This arm swings a tool mouth through 90 degrees and also brings air or vacuum to it. Distances along the shaft axis start at the arm's near face.
- Drive: a hub with a 9.95 tongue along the mouth's direction, seating 2 in, and an 8.97 spigot 11 long. Two M4 set screws bear on it at 8, from opposite the mouth and square to that.
- Tool fitting: M8 × 1 taper, stud 6 long, mouth 25 beyond its port's face. The mouth must lie 58 off the axis, at 83.5, pointing straight out.
- Supply: M5 port on the shaft axis, facing away from the hub, so that the tube only twists. Tube and fitting must stay within 105.
- Stock plugs, M5 and M8 × 1 (8 long), may close drillings.
- Blow: 28 N across the arm at the mouth.
- Light; the drive has little torque to spare.
- 5,000 a year.

Straight drillings can carry the air if the arm is solid bar, so it is milled from 6061-T6, light and easily drilled, and anodised.

With the supply on the axis and its tube kept within 105 mm, the root stops at 29 mm. The long bar steps 16 mm sideways and runs on to 91 mm, leaving the axis free for the tube. A short tip brings the fitting's port to 33 mm off the axis.

Air enters at the root, crosses through a 3 mm drilling, runs along a 7 mm one and leaves at the tip. The tip's drilling is 5 mm, because the end plug covers part of it; the 2 mm left open matches the cross drilling's area.

These holes set the section. At 15 mm thick, an M8 thread keeps 3.5 mm of metal each side, while the blow stresses the root to only about 5 MPa. A slot 10 mm wide takes the hub's tongue, and a 9 mm socket its spigot.

CAD program (build123d, mm):

```python
"""Arm."""

from collections import namedtuple
from math import radians, tan
from build123d import *

Thread = namedtuple("Thread", "d pitch")
M4, M5 = Thread(4, 0.7), Thread(5, 0.8)
M8_FINE = Thread(8, 1)
LEAD_IN = 0.3  # usual chamfer at the mouth of a bore or thread
TAP_ROOM = 1.6  # pitches of drilled hole under a tap
DRILL_POINT = 140
SEAM_CHAMFER = 0.2
ARM_T, ARM_W, CROSS_W = 15, 16, 15  # thickness; width of root and long bar; width of cross bar and tip
ROOT_L, ARM_L = 29, 91
CRANK, TIP_REACH, CRANK_CHAMFER = 16, 33, 4.5
CROSS_Y, TIP_Y = ROOT_L - CROSS_W / 2, ARM_L - CROSS_W / 2
SET_SCREW_Y = 8
SOCKET_D, SOCKET_L = 9, 14
SLOT_W, SLOT_DEPTH = 10, 2  # takes the hub's tongue, which clocks and drives the arm
PASSAGE_D, ARM_PORT_L, FITTING_PORT_L, END_PLUG_PORT_L = 3, 5, 7.5, 9.5
TIP_PASSAGE_D = 5  # wide enough to stay open beside the end plug
DOWN = (Align.CENTER, Align.CENTER, Align.MAX)


def core_d(thread):
    return thread.d - thread.pitch


def point_h(d, angle=DRILL_POINT):
    return d / 2 / tan(radians(angle / 2))


def half_section(*points):
    """The (r, z) outline of a round piece."""
    with BuildSketch(Plane.XZ) as outline:
        Polygon(*points, align=None)
    return outline.sketch


def drilled(d, depth, lead_in=0):
    """A blind hole down from z = 0 that ends in the drill's point."""
    mouth = [(d / 2 + lead_in, 0), (d / 2, -lead_in)] if lead_in else [(d / 2, 0)]
    with BuildPart() as hole:
        revolve(half_section((0, 0), *mouth, (d / 2, -depth), (0, -depth - point_h(d))), Axis.Z)
    return hole.part


def tapped(thread, depth):
    """A blind tapped hole down from z = 0."""
    with BuildPart() as hole:
        add(drilled(core_d(thread), depth + TAP_ROOM * thread.pitch))
        Cylinder(thread.d / 2, depth, align=DOWN)
        Cone(thread.d / 2, thread.d / 2 + LEAD_IN, LEAD_IN, align=DOWN)
    return hole.part


ARM_SOCKET = Location((0, SLOT_DEPTH, 0), (90, 0, 0))
ARM_INLET = Location((0, ROOT_L, 0), (-90, 0, 0))
ARM_END = Location((-CRANK, ARM_L, 0), (-90, 0, 0))
ARM_PLUG = Location((ARM_W / 2, CROSS_Y, 0), (0, 90, 0))
ARM_OUTLET = Location((-TIP_REACH, TIP_Y, 0), (0, -90, 0))
ARM_SIDE_SCREW = Location((ARM_W / 2, SET_SCREW_Y, 0), (0, 90, 0))
ARM_TOP_SCREW = Location((0, SET_SCREW_Y, ARM_T / 2))
LONG_DRILL_L = ARM_L - CROSS_Y + PASSAGE_D / 2

half, inner, outer = ARM_W / 2, ARM_W / 2 - CRANK, -ARM_W / 2 - CRANK
with BuildPart() as arm:
    with BuildSketch() as outline:
        Polygon((-half, 0), (half, 0), (half, ROOT_L), (inner, ROOT_L), (inner, ARM_L), (-TIP_REACH, ARM_L), (-TIP_REACH, ARM_L - CROSS_W),
                (outer, ARM_L - CROSS_W), (outer, ROOT_L - CROSS_W), (-half, ROOT_L - CROSS_W), align=None)
        chamfer(outline.vertices().sort_by_distance((outer, ROOT_L - CROSS_W, 0))[0], CRANK_CHAMFER)
    extrude(amount=ARM_T / 2, both=True)
    with BuildSketch(Plane.YZ):
        side = [(0, SLOT_W / 2 + LEAD_IN), (LEAD_IN, SLOT_W / 2), (SLOT_DEPTH, SLOT_W / 2)]
        Polygon(*side, *[(y, -z) for y, z in side[::-1]], align=None)
    extrude(amount=half, both=True, mode=Mode.SUBTRACT)
    with Locations(ARM_SOCKET):
        add(drilled(SOCKET_D, SOCKET_L - SLOT_DEPTH, LEAD_IN), mode=Mode.SUBTRACT)
    with Locations(ARM_SIDE_SCREW, ARM_TOP_SCREW):
        Cylinder(M4.d / 2, half, align=DOWN, mode=Mode.SUBTRACT)
        Cone(M4.d / 2, M4.d / 2 + SEAM_CHAMFER, SEAM_CHAMFER, align=DOWN, mode=Mode.SUBTRACT)
    with Locations(ARM_INLET, ARM_PLUG):  # inlet M5 x 0.8 on the axis
        add(tapped(M5, ARM_PORT_L), mode=Mode.SUBTRACT)
    with Locations(ARM_PLUG):
        add(drilled(PASSAGE_D, half + CRANK), mode=Mode.SUBTRACT)
    with Locations(ARM_END):
        add(tapped(M8_FINE, END_PLUG_PORT_L), mode=Mode.SUBTRACT)
        add(drilled(core_d(M8_FINE), LONG_DRILL_L), mode=Mode.SUBTRACT)
    with Locations(ARM_OUTLET):
        add(tapped(M8_FINE, FITTING_PORT_L), mode=Mode.SUBTRACT)
        add(drilled(TIP_PASSAGE_D, TIP_REACH - CRANK), mode=Mode.SUBTRACT)

result = arm.part
```
